- Front wall of an upright slot for a film pouch, 123 mm wide. It backs the film while bladders squeeze it, and carries heaters and a beater.
- Datum: x from the middle, z up from the lower edge, y forward from the flat frame behind (mm). The frame is 140 wide, 67.5 high.
- The film needs a 2 mm gap, entry from above and drainage below.
- Two heaters at x −45 and −4, z 30, lie flush with the film. Their bezels are 27 square for 1.3, then 30 square. Leads and a 7 mm tongue run down 9 either side of centre.
- Their shared sink, at y 10.5, has M3 threads at x −44.5 and −4.5, z 10 and 50.
- A rotor of radius 28.8 turns about a vertical axis at x 50, y 30. Its 3 mm blades, at z 30, must reach 0.8 into the gap. Its bracket's M3 screws: x 36 and 57, z 6.
- M3 threads behind the frame: x ±66, z 6 and 52.
- Bladders: 1.2 bar over 23 cm², 277 N.
- Wiped with dilute bleach. 1,000 yearly.

The film, both heaters and the rotor must line up within tenths of a millimetre, so one plate locates them all. It is milled from 6061 aluminium from both faces, and anodised for wiping. Bleach is alkaline and attacks the anodising, then the aluminium, if it stays on: once it has acted for the few minutes it needs, it must be wiped off with water.

- **Slot:** 2 mm deep and 124 mm wide, open at top and bottom. One milled depth sets the gap; the 8 mm lands beside it rest on the frame. The top edge slopes back a further 4.5 mm at 30° to catch the film.
- **Heater windows:** stepped, 27.2 then 30.4 mm square. The step stops each bezel flush with the slot. Channels below let leads and tongues out.
- **Sink screws:** the sink covers the front, so they go in from the slot. Their heads lie in counterbores 4.6 mm deep, under the film. In a plate 10 mm thick, 3.4 mm remain beneath them.
- **Beater slit:** 23 × 4.8 mm, with 0.9 mm above and below the blades. Its edge is bevelled where the film lies. The rotor's pocket leaves a 1 mm wall that backs the film round the slit.

CAD program (build123d, mm):

```python
"""Heater plate, lying on its front. x is the brief's x, y the brief's z plus 56; z runs from the front face (0) back to the frame (10)."""

from math import radians, tan
from build123d import *

CLEAR = {2.5: 2.9, 3: 3.4, 4: 4.5}
HEATER_Y = 241
FILM_Y = 233
SLOT_Y = 231
PLATE_HALF = 70
SLOT_HALF = 62
PLATE_FOOT = 56
LEDGE_Z = 123.5
LEAD_IN = 4.5
LEAD_ANGLE = 30
PITCH = 9
BLISTER_Z = 86
ARRAY = (-45, BLISTER_Z)
BLISTERS = [(50, 16, 30), *((32 - 2 * PITCH * k, 12, 22) for k in range(4))]  # x, width, height: lysis, wash, beads, first PCR, dilution
HEATER_SCREWS = [(x, z) for x in (-66, 66) for z in (62, 108)]
ZONES = [ARRAY, (BLISTERS[3][0], BLISTER_Z)]
BEZEL = (30, 2.5)
BEZEL_NOSE = (27, 1.3)
LEADS_X = 9
TONGUE = (7, 11)
SINK = (-24.5, BLISTER_Z)
SINK_PITCH = 40
SINK_HEADS = (6.6, 4.6)
BEATER = (BLISTERS[0][0], 261)
BLADE_T = 3
SLIT = (23, 4.763)
SLIT_BEVEL = (0.4, 14)
BRACKET_SCREWS = [(BEATER[0] + x, 62) for x in (-14, 7)]
CUT = Mode.SUBTRACT


def both(half):
    """A half outline followed by its mirror image."""
    return [*half, *((-x, y) for x, y in reversed(half) if x)]


def square(x, y, pitch):
    return [(x + i * pitch / 2, y + j * pitch / 2) for i in (-1, 1) for j in (-1, 1)]


def rods(points, d, z0, z1, plane=Plane.XY):
    """Cylinders from z0 to z1 over a plane: holes when cut, bosses when added."""
    return [plane * Pos(x, y, min(z0, z1)) * Solid.make_cylinder(d / 2, abs(z1 - z0)) for x, y in points]


def outline(points, r=0):
    """A face through the corners, which are rounded to r."""
    face = Face(Wire.make_polygon(points))
    face = face if face.normal_at().Z > 0 else Face(Wire.make_polygon(points[::-1]))
    return face.fillet_2d(r, face.vertices()) if r else face


def about(centre, points, turn=1):
    return [(centre[0] + turn * x, centre[1] + turn * y) for x, y in points]


def plate_plan(top):
    return outline(both([(PLATE_HALF, PLATE_FOOT), (PLATE_HALF, top)]))


def rounded(x, y, width, height, r):
    return outline(about((x, y), both([(width / 2, -height / 2), (width / 2, height / 2)])), r)


def mouth(face, depth):
    """The wedge that is taken off a plate's top edge, so deep from the face toward the slot."""
    wedge = outline([(LEDGE_Z, face), (LEDGE_Z, face + depth), (LEDGE_Z - abs(depth) / tan(radians(LEAD_ANGLE)), face)])
    return Solid.extrude(Plane.YZ.offset(-PLATE_HALF) * wedge, (2 * PLATE_HALF, 0, 0))


def heater_pockets():
    """What is milled into the heater plate's front, as (face, depth); the windows go through to the slot."""
    through = HEATER_Y - FILM_Y
    pockets = [(rounded(BEATER[0], BLISTER_Z, 48, BLADE_T + 5, 3.5), through - 1)]
    for x, z in ZONES:
        pockets += [(rounded(x, z, BEZEL[0] + 0.4, BEZEL[0] + 0.4, 3.5), through - BEZEL_NOSE[1]),
                    (rounded(x, z, BEZEL_NOSE[0] + 0.2, BEZEL_NOSE[0] + 0.2, 3.5), through),
                    (rounded(x + LEADS_X, PLATE_FOOT + 8, 7.4, 28, 3.5), through - BEZEL[1]),
                    (rounded(x - LEADS_X, PLATE_FOOT + 8, TONGUE[0] + 1.4, 24, 3.5), through - BEZEL_NOSE[1])]
    return pockets


def slot_plan():
    """Open above for the film, and below, so that it drains and can be wiped through."""
    return rounded(0, (PLATE_FOOT + LEDGE_Z) / 2, 2 * SLOT_HALF, LEDGE_Z - PLATE_FOOT + 8, 3.5)


thick, slot = HEATER_Y - SLOT_Y, HEATER_Y - FILM_Y
with BuildPart() as plate:
    extrude(plate_plan(LEDGE_Z), thick)
    add(mouth(thick, slot - thick - LEAD_IN), mode=CUT)
    extrude(Pos(0, 0, slot) * slot_plan(), thick, mode=CUT)
    with BuildSketch(), Locations((BEATER[0], BLISTER_Z)):
        SlotOverall(*SLIT)
    extrude(amount=thick, mode=CUT)
    with BuildSketch(Plane.XY.offset(slot - SLIT_BEVEL[0])), Locations((BEATER[0], BLISTER_Z)):  # its edge is broken where the blister lies
        SlotCenterToCenter(SLIT_BEVEL[1], SLIT[1])
    extrude(amount=SLIT_BEVEL[0], taper=-45, mode=CUT)
    for face, depth in heater_pockets():
        extrude(face, depth, mode=CUT)
    for d, points in ((CLEAR[3], HEATER_SCREWS + square(*SINK, SINK_PITCH)), (3, BRACKET_SCREWS)):
        add(rods(points, d, 0, thick), mode=CUT)
    add(rods(square(*SINK, SINK_PITCH), SINK_HEADS[0], slot - SINK_HEADS[1], thick), mode=CUT)

result = plate.part
```
